Two of these lift a Euro pallet from inside its tunnels, each carrying 5.9 kN and 590 N sideways. Datum is the middle of the line between two lifting heads, at their top faces. The heads are centred 310 mm to front and rear, each 166 long and 76 wide with round ends. Each offers two M6 threads for this part, 27 outward at 281 and 27 inward at 249 from the middle, and a grease passage on the line at 265. The tunnel reaches from 127 inward to 100 outward and is 100 high; the pallet's cross boards, 145 wide, lie over the middle and from 455 outward to each end. When lowered, the beam must stay above a deck 20 below the heads. Rubber is glued to the beam: pads 3 thick on top, one at the middle and one towards each end, and an edge 8 thick round the skirt, from 6 above the heads' top faces to 19 below them. A bellows hangs round each head; when lowered, its folds lie under the beam, from 7 below the top face down, and reach 14 beyond the head all round. Splinters and dust are normal. The yearly need is 400.

The beam must reach under the end boards, far beyond its heads, yet stay shallow. It is sand-cast in A356: 400 a year justifies a pattern, and ribs, seats and pad lands come out in one piece.

It is 1,068 mm long and 173 wide, which leaves at least 25 mm to each tunnel wall. The top is 25 mm above the heads. A plate 19 mm thick forms it, with a skirt and three 9 mm ribs beneath; these go down to 16 mm below the heads, clear of the deck. Peak stress is estimated near 50 MPa, low enough to use the metal as cast, but still to be tested.

Only the two seats are milled, as they set the beam level. Countersunk M6 screws stay below the pallet. A drilled way over each grease passage takes a nipple, so the lift is greased from above.

The inner edge tapers towards both ends. The outer edge has two notches, where the plate is only 6 mm thick.

The part in CadQuery (millimetres):

```python
"""Beam. x points outward, y along the tunnel and z up. z = 0 is 19 below the brief's datum: the heads' top faces are at z = 19."""

import cadquery as cq

SIDES = (-1, 1)
CLEAR = {3: 3.4, 4: 4.5, 5: 5.5, 6: 6.6, 8: 9, 10: 11}
SINK = {5: 11.2, 6: 13.4}  # ISO 10642 heads
POST_Y = 310
POST_PITCH = 90
CUFF_R = 38
GREASE_WAY = 5
NIPPLE_THREAD = 9
BEAM_END, BEAM_OUT, BEAM_IN, BEAM_KNEE, BEAM_TIP, BEAM_ROUND = 534, 75, -98, 310, -27, 20
EDGE_HEIGHT, BEAM_TOP, BEAM_BEVEL, BEAM_RIM, BEAM_FIELD, BEAM_NOTCH_FLOOR = 25, 44, 36, 22, 41, 28
BEAM_NOTCH, BEAM_NOTCH_RIM, BEAM_SCREW = [(95, 28), (95, 296), (-50, 220), (-50, 102)], 33, (27, 16)
EDGE_WALL, EDGE_ROUND, BEAM_LIP, BEAM_SEAT, BEAM_BELLY = 8, 2.5, 3, 19, 22
RIB_T, BEAM_RIBS, RISER_PAD = 9, [(-62, 325), (-20, 208), (20, 208)], 80  # place and half length of each rib
PAD_ROUND = 14
BEAM_END_PAD = [(53, 303), (53, 506), (3, 506), (-45, 345)]
MIDDLE_PAD = [(-60, -88), (52, -34), (52, 34), (-60, 88)]
SCREW_Y = POST_Y - POST_PITCH / 2
BEAM_SCREWS = [(k * BEAM_SCREW[0], s * (SCREW_Y + k * BEAM_SCREW[1])) for s in SIDES for k in SIDES]
NIPPLES = [(0, s * SCREW_Y) for s in SIDES]


def flipped(points):
    return [(x, -y) for x, y in points[::-1]]


def at_height(points, z):
    return [(x, y, z) for x, y in points]


def rounded(points, radius):
    """A polygon with round corners."""
    outline = cq.Wire.makePolygon([cq.Vector(x, y, 0) for x, y in points], close=True)
    if radius:
        outline = outline.fillet2D(radius, outline.Vertices())
    return outline


def window(x0, x1, y0, y1, radius=10):
    return rounded([(x0, y0), (x1, y0), (x1, y1), (x0, y1)], radius)


def beam_outline(inset):
    outline = rounded(
        [(BEAM_OUT, -BEAM_END), (BEAM_OUT, BEAM_END), (BEAM_TIP, BEAM_END), (BEAM_IN, BEAM_KNEE), (BEAM_IN, -BEAM_KNEE), (BEAM_TIP, -BEAM_END)], 0
    )
    if inset:
        outline = outline.offset2D(-inset, "intersection")[0]
    return outline.fillet2D(max(BEAM_ROUND - inset, 8), outline.Vertices())


def drafted(outline, z0, z1, angle):
    """A body that rises or hangs from its outline at z0, and narrows on its way to z1."""
    body = cq.Workplane("XY").add(outline).toPending().extrude(abs(z1 - z0), taper=angle)
    if z1 < z0:
        body = body.mirror("XY")
    return body.translate((0, 0, z0))


def beam_casting():
    rim = BEAM_OUT - BEAM_RIM
    beam = drafted(beam_outline(0), EDGE_HEIGHT, BEAM_NOTCH_FLOOR + 1, 3)
    beam = beam.faces(">Z").wires().toPending().extrude(BEAM_TOP - BEAM_NOTCH_FLOOR - 1, taper=BEAM_BEVEL)
    beam = beam.cut(drafted(beam_outline(BEAM_RIM), BEAM_TOP, BEAM_FIELD, 45))
    for points in (MIDDLE_PAD, BEAM_END_PAD, flipped(BEAM_END_PAD)):
        beam = beam.union(drafted(rounded(points, PAD_ROUND).offset2D(5)[0], BEAM_FIELD, BEAM_TOP, 45))

    below_rim = (
        cq.Workplane("XZ")
        .polyline([(rim - 6, BEAM_NOTCH_FLOOR - 1), (2 * BEAM_OUT, BEAM_NOTCH_FLOOR - 1), (2 * BEAM_OUT, BEAM_NOTCH_RIM), (rim, BEAM_NOTCH_RIM)])
        .close()
        .extrude(BEAM_END, both=True)
    )
    for points in (BEAM_NOTCH, flipped(BEAM_NOTCH)):
        notch = drafted(rounded(points, 16), BEAM_TOP, BEAM_NOTCH_FLOOR, BEAM_BEVEL).cut(below_rim)
        beam = beam.cut(notch.edges("<Z").fillet(3))

    beam = beam.union(drafted(beam_outline(EDGE_WALL), EDGE_HEIGHT, BEAM_LIP, 1.5))
    edge = beam.faces("|Z").filter(lambda f: abs(f.Center().z - EDGE_HEIGHT) < 0.1).val()
    beam = beam.newObject(edge.innerWires()[0].Edges()).fillet(EDGE_ROUND)

    beam = beam.cut(drafted(beam_outline(EDGE_WALL + 7), BEAM_LIP, BEAM_BELLY, 3))
    for x, half in BEAM_RIBS:
        beam = beam.union(drafted(window(x - RIB_T / 2, x + RIB_T / 2, -half, half, 4), BEAM_BELLY, BEAM_LIP, 3))
    beam = beam.union(drafted(window(BEAM_RIBS[1][0], BEAM_RIBS[2][0], -RISER_PAD / 2, RISER_PAD / 2, 0), BEAM_BELLY, BEAM_LIP, 3))
    beam = beam.edges().filter(lambda e: abs(e.Center().z - BEAM_BELLY) < 0.1).fillet(3)

    width = 2 * CUFF_R + 8
    for y in (-POST_Y, POST_Y):
        seat = cq.Workplane("XY").center(0, y).slot2D(POST_PITCH + width, width, 90).val()
        beam = beam.union(drafted(seat, BEAM_BELLY, BEAM_SEAT, 5))
    return beam


result = (
    beam_casting()
    .pushPoints(at_height(BEAM_SCREWS, BEAM_FIELD))
    .cskHole(CLEAR[6], SINK[6], 90)
    .pushPoints(at_height(NIPPLES, BEAM_FIELD))
    .cboreHole(GREASE_WAY, 6, NIPPLE_THREAD)
)
```
